This rod carries a water piston's push of up to 25 N through a toy robot's hollow wrist to its fingers, while the hand rolls 180° round it. All places are distances ahead of the wrist pin. The piston's seal seat moves from 8 to 19.5 mm in a 14 mm bore; the seal stretches over a 5.4 mm head on a 3.7 mm neck. Two 12-tooth gears of module 1 stand at 74 mm, their centres 9 mm to each side of the roll axis, and must be driven through the whole stroke. The neck's bore narrows to 8.2 mm. A return spring, 9.2 mm inside, sits round the rod. At full stroke the tip must have pushed an air piston to 93.4 mm. Needed: 100,000 a year.

A flat rack would lose its gears as the hand rolls. So the teeth are six rings, turned about the axis, and mesh at any angle. The gears' pitch radius is 6 mm and their centres lie 9 mm out, which puts the rings' pitch radius at 3 mm.

The rod is 73.9 mm from seat to tip: 93.4 − 19.5.

Between the rings the core is 3.5 mm thick. Over the 66 mm from piston to gears, a plain rod of that size would buckle near 45 N, not much above 25 N. So the first 49 mm has four fins, 7.8 mm across and 1.6 mm thick, which make it about nine times as stiff there. They keep the spring centred.

The neck and the gears limit the fins. They measure 7.96 mm across their corners, which leaves 0.24 mm in the neck's bore. Fins 8 mm wide would measure 8.16 mm and leave less than 0.1 mm, too little for a long moulded rod. They end 48.9 mm from the seat, so at 68.4 mm at full stroke, where their corners clear the gears' 13.8 mm tip circles by 0.6 mm. Fins 1 mm longer would reach up to 0.1 mm into them.

Acetal gives smooth teeth and slides without grease. The mould parts through the axis, along one pair of fins, and needs no slides.

CAD program (CadQuery, mm):

```python
"""Gripper rod."""

from math import asin, degrees, pi, radians, tan
import cadquery as cq

PLAY = 0.2
MODULE, PRESSURE, BACKLASH = 1.0, 20, 0.4
LARGE = 14
CAP_LONG = 5.4
DISC_THICK = 1.5
BUTTON_D, BUTTON_END, BUTTON_BACK, STEM_D = 5.4, -4.4, -2.4, 3.7  # the piston head that the cap is stretched over
I1_FLOOR = -2.5
IDLER = (9, -74)
SECTOR_TEETH = 22
RING_R = 3
INNER_PIVOT = (24, -82)
FINGER_LINK = 26
JAW_PLAY = 0.9
PLUG_FACE = -92.2
PLUG_STROKE = 2.6
JAW_SET, JAW_DRAWN, JAW_OPEN = 11.9, 33, 48  # pad face inside the inner pin; gaps between the pads


def turned(profile):
    """Revolves corners (radius, level) about the z axis."""
    return cq.Workplane("XZ").polyline(profile).close().revolve(360, (0, 0), (0, 1))


def tooth_flanks(middle, pitch_line, way, addendum=1.0):
    """Four corners of a rack's tooth, root to root; it points in the direction way."""
    half = lambda h: (pi * MODULE - BACKLASH) / 4 - h * tan(radians(PRESSURE))
    return [(middle + side * half(h), pitch_line + way * h) for side, h in ((-1, -1.25), (-1, addendum), (1, addendum), (1, -1.25))]


link_angle = lambda gap: degrees(asin((gap / 2 + JAW_SET - INNER_PIVOT[0]) / FINGER_LINK))
JAW_MM = radians(1) * SECTOR_TEETH * MODULE / 2  # of the gripper's rod, for each degree of the links
SPREAD = link_angle(JAW_DRAWN)
I1_TRAVEL = ((SPREAD - link_angle(JAW_OPEN)) * JAW_MM, (SPREAD - link_angle(0)) * JAW_MM)
I1_PISTON = I1_FLOOR - CAP_LONG - 0.1 + I1_TRAVEL[0]
PLUG_FLOOR = PLUG_FACE + 1.4
I1_ROD = round(I1_PISTON - I1_TRAVEL[1] - JAW_PLAY - PLUG_FLOOR + PLUG_STROKE, 1)  # it ends its stroke with the air piston fully forward


def piston(bore):
    """The head that carries the rubber cap; the cap seats on z = 0."""
    button, r = BUTTON_D / 2, (bore - PLAY) / 2
    return turned([
        (0, BUTTON_END),
        (button - 0.6, BUTTON_END),
        (button, BUTTON_END + 0.6),
        (button, BUTTON_BACK - 0.05),
        (STEM_D / 2, BUTTON_BACK),
        (STEM_D / 2, -0.05),
        (r, 0.05),
        (r, DISC_THICK - 0.1),
        (0, DISC_THICK + 0.1),
    ])


def make_gripper_rod():
    """The rod of the gripper's cylinder (I1). Its rack is a row of rings, so that the hand can roll about it.
    It is drawn from the seal's seat, z = 0, with its tip toward +z; the constants above give places from the wrist pin, negative ahead."""
    mesh = I1_PISTON - IDLER[1]
    rings = [(r, z) for k in range(-4, 2) for z, r in tooth_flanks(mesh + (k + 0.5) * pi * MODULE, RING_R, 1, 0.75)]
    rod = turned([(0, 1), (1.75, 1), *rings, (1.75, I1_ROD - 0.4), (1.35, I1_ROD), (0, I1_ROD)])

    # fins: their corners clear the neck's bore and, at full stroke, the gears
    fin_plane = cq.Workplane("XY", origin=(0, 0, 1))
    fin_long = rings[0][1] - 1.6 - 1
    fins = fin_plane.rect(7.8, 1.6).extrude(fin_long).union(fin_plane.rect(1.6, 7.8).extrude(fin_long))

    return piston(LARGE).union(rod).union(fins)


result = make_gripper_rod()
```
